- Does two jobs behind an air piston: it holds the piston on its rod, and it plugs the rear cap's outlet near the end of the opening stroke.
- All lengths run from the seat on the piston's back.
- The rod projects 12 mm there, threaded M14 x 1.5. The joint needs 50 N·m, applied from behind.
- The cap's bore is 25 mm, blind, with its bottom 20.3 mm away when the piston is fully back.
- A polyurethane cushion seal for a 24 mm plunger has its lip 3.7 mm away at that point. It should seal for at least the last 12 mm.
- Air pulls the joint with up to 2.2 kN; tightening adds about 18 kN.
- Supply air can carry moisture. Yearly need: 3,000.

With only 20.3 mm of depth, one turned piece is both nut and plunger. It is 19.8 mm long and stops 0.5 mm short of the bore's bottom.

The outside must stay round for the seal, so spanner flats are out. A socket for a 14 mm hex key, 5.5 mm deep, is broached in the end instead. The socket's corners reach 16.3 mm, which leaves 2.9 mm of wall at the 22 mm tip. With 50 N·m on that wall and 18 kN on 12 mm of thread, the material is C45 rather than aluminium.

Below the socket a groove, 16.5 mm in diameter and 2 mm wide, gives the broach's chips somewhere to break off and ends the thread cleanly. The rod's thread stops just before it.

The tip tapers from 22 to 24 mm over 3 mm, to open the seal's lip without cutting it. Tumbling removes burrs, and 5 µm of zinc keeps rust off.

The part in CadQuery (millimetres):

```python
"""Cushion spear."""

import math

import cadquery as cq

M14_FINE = (14, 1.5)
SMALL_GROOVE = 2
SPEAR_D = 24
SPEAR_L = 19.8
SPEAR_LEAD = 3
SPEAR_TIP_D = 22
SPEAR_KEY, SPEAR_KEY_PLAY, SPEAR_KEY_DEPTH, CHIP_GROOVE_D = 14, 0.1, 5.5, 16.5


def half_section(corners):
    """The (diameter, z) outline of a round piece, ready to revolve about z."""
    return cq.Workplane("XZ").polyline([(d / 2, z) for d, z in corners]).close()


def groove(d, root, at, width):
    return [(d, at), (root, at), (root, at + width), (d, at + width)]


def hexagon(flats, z):
    return cq.Workplane("XY", origin=(0, 0, z)).polygon(6, flats / math.cos(math.pi / 6))


floor = SPEAR_L - SPEAR_KEY_DEPTH
spear = half_section([
    (M14_FINE[0], 0),
    (SPEAR_D, 0),
    (SPEAR_D, SPEAR_L - SPEAR_LEAD),
    (SPEAR_TIP_D, SPEAR_L),
    (M14_FINE[0], SPEAR_L),
    *groove(M14_FINE[0], CHIP_GROOVE_D, floor, -SMALL_GROOVE),
]).revolve(360, (0, 0, 0), (0, 1, 0))
spear = spear.cut(hexagon(SPEAR_KEY + SPEAR_KEY_PLAY, SPEAR_L).extrude(-SPEAR_KEY_DEPTH))

result = spear
```
